This leg carries one corner of a folding step stool, up to 1,150 N. It leans 20° outward and splays 4° towards the stool's end. Its top meets the level underside of the tread, 204.2 mm above the floor; the tread ends 2.8 mm short of the leg's outer broad face. Its bottom meets a level plate of 19 × 41 mm, 7 mm up. It fits a 40.3 mm channel under the tread and a 20 × 40 mm foot socket with 4 mm corners. Down the axis from the top come 4.8 mm blind rivets: at 20.5 and 33.5 mm on the outward narrow face, 15.5 on the inward one and 181 on the inner broad face. The outer broad face takes a hinge plate with rivets at 7 and 21 mm, 12 mm inward of the axis, and at 21 mm, 12 mm outward; each brings up to 1,700 N. Two level parts run parallel to the seam: at 112 mm a brace rivet, 7.5 mm stepping to 5.5 at the inner wall, with a 12 mm spacer outside; at 144 mm a 16 mm tube, flared outside. Yearly need: 100,000.

A 20 × 40 mm box fills the channel and the socket, and a 6063-T6 extrusion gives it for the price of a saw cut. Both ends are cut level, so the leg bears flat, though not on its whole section. At the top the outer broad wall lies beyond the tread's end, and at the foot the plate is smaller than the sawn end, 20 × 42.6 mm. About half of the 167 mm² section bears at either end: 1,150 / 83 = 14 MPa, far below the 170 MPa at which 6063-T6 yields.

Most walls are 1.1 mm, but the outer broad face is 2 mm for the hinge rivets: 1,700 / (4.8 × 2) = 177 MPa in bearing, where 1.1 mm would give 322. Backed by the metal round it, a hole's edge yields only at about 1.5 × 170 = 255 MPa. The inner face has a band, 15 mm wide at its base and also 2 mm thick. The brace rivet clamps this wall between two spot faces, 0.3 and 0.4 mm deep, leaving 1.3 mm; a 1.1 mm wall would keep only 0.4.

The spot faces are square to the rivet, because the leg's faces are 4° off. The spacer's seat is 13 mm across and 0.5 mm deep on the axis, just enough to be complete all round (6.5 × tan 4° = 0.45). The tube's hole is 16.2 mm, with a 90° countersink outside for the flare. Holes are drilled in a jig before anodising.

The part in CadQuery (millimetres):

```python
"""Right leg."""

from math import cos, radians, sin, tan
import cadquery as cq

LEG_W, LEG_D, LEG_R = 20, 40, 4
LEG_WALL, LEG_FACE, LEG_BAND, BAND_FLANK = 1.1, 2, 15, 30  # the outer face and a band in the inner one are thicker, for the rivets
LEAN, SPLAY = 20, 4  # away from the seam, and along it
SKIRT_RIVETS, WEB_RIVET = (20.5, 33.5), 15.5
BRACE_AT, TUBE_AT = 112, 144
FOOT_RIVET = 181
HEIGHT = 207
RIB_H = 0.6
TREAD = 2.2
TUBE_HOLE = 16.2
FLARE_SEAT = 18.6
PLATE_RIVETS = [(-12, 21), (12, 21), (12, 7)]
SPACER_SEAT, TAIL_SEAT = 13, 10  # spot faces on the splayed leg, square to the brace rivet
SPACER_SINK, TAIL_SINK, SHOULDER_SINK = 0.5, 0.4, 0.3  # their depths on its axis
FOOT_FLOOR = 5
INSOLE_T = 2
BLIND_HOLE = 4.9
BRACE_D = 7.5
BRACE_TENON = 5.5
LEG_PLAY = 0.1
UNDER = HEIGHT - RIB_H - TREAD
HALF_LEG = LEG_W / 2 / cos(radians(SPLAY))
OUTER_SEATS = [(SPACER_SEAT, HALF_LEG - SPACER_SINK), (BRACE_D + LEG_PLAY, LEG_FACE - SHOULDER_SINK - HALF_LEG)]
INNER_SEATS = [(TAIL_SEAT, HALF_LEG - TAIL_SINK)]  # diameter, and floor from the middle of the leg toward that face


def crosswise(at):
    """Workplane on the leg's axis, facing outward along the level line through both legs."""
    outward = (cos(radians(SPLAY)), 0, -sin(radians(SPLAY)))
    return cq.Workplane(cq.Plane(origin=(0, 0, -at), xDir=(0, 1, 0), normal=outward))


def leg_tube():
    length = 4 * HEIGHT
    cavity = (
        cq.Workplane("XY")
        .box(LEG_W - LEG_WALL - LEG_FACE, LEG_D - 2 * LEG_WALL, length)
        .edges("|Z")
        .fillet(LEG_R - LEG_WALL)
        .translate(((LEG_WALL - LEG_FACE) / 2, 0, 0))
    )
    foot, top = LEG_WALL - LEG_W / 2, LEG_FACE - LEG_W / 2
    half_top = LEG_BAND / 2 - (LEG_FACE - LEG_WALL) / tan(radians(BAND_FLANK))
    band = (
        cq.Workplane("XY")
        .polyline([(foot, -LEG_BAND / 2), (top, -half_top), (top, half_top), (foot, LEG_BAND / 2)])
        .close()
        .extrude(length / 2, both=True)
    )
    return (
        cq.Workplane("XY")
        .box(LEG_W, LEG_D, length)
        .edges("|Z")
        .fillet(LEG_R)
        .cut(cavity.cut(band))
    )


# the leg ends level at the top and at the foot
drop = UNDER - FOOT_FLOOR - INSOLE_T
between_levels = (
    cq.Workplane("XY")
    .box(3 * HEIGHT, 3 * HEIGHT, drop)
    .translate((0, 0, -drop / 2))
    .rotate((0, 0, 0), (1, 0, 0), LEAN)
    .rotate((0, 0, 0), (0, 1, 0), SPLAY)
)
leg = leg_tube().intersect(between_levels)

# holes for blind rivets
wall = 2 * LEG_FACE
skirt_holes = (
    cq.Workplane("XZ", origin=(0, -LEG_D / 2, 0))
    .pushPoints([(0, -at) for at in SKIRT_RIVETS])
    .circle(BLIND_HOLE / 2)
    .extrude(-wall)
)
web_hole = (
    cq.Workplane("XZ", origin=(0, LEG_D / 2, -WEB_RIVET))
    .circle(BLIND_HOLE / 2)
    .extrude(wall)
)
plate_holes = (
    cq.Workplane("YZ", origin=(LEG_W / 2, 0, 0))
    .pushPoints([(across, -at) for across, at in PLATE_RIVETS])
    .circle(BLIND_HOLE / 2)
    .extrude(-wall)
)
foot_hole = (
    cq.Workplane("YZ", origin=(-LEG_W / 2, 0, -FOOT_RIVET))
    .circle(BLIND_HOLE / 2)
    .extrude(wall)
)
leg = leg.cut(skirt_holes).cut(web_hole).cut(plate_holes).cut(foot_hole)

# cross tube, with a countersink for its flare
leg = (
    leg.copyWorkplane(crosswise(TUBE_AT).workplane(offset=HALF_LEG + LEG_FACE / 2))
    .pushPoints([(0, 0)])
    .cskHole(TUBE_HOLE, FLARE_SEAT + LEG_FACE, 90, depth=LEG_W + 2 * wall)
)

# brace rivet and its seats
leg = leg.cut(crosswise(BRACE_AT).circle((BRACE_TENON + LEG_PLAY) / 2).extrude(LEG_W, both=True))
for d, floor in OUTER_SEATS:
    leg = leg.cut(crosswise(BRACE_AT).workplane(offset=floor).circle(d / 2).extrude(LEG_W))
for d, floor in INNER_SEATS:
    leg = leg.cut(crosswise(BRACE_AT).workplane(offset=-floor).circle(d / 2).extrude(-LEG_W))

result = leg
```
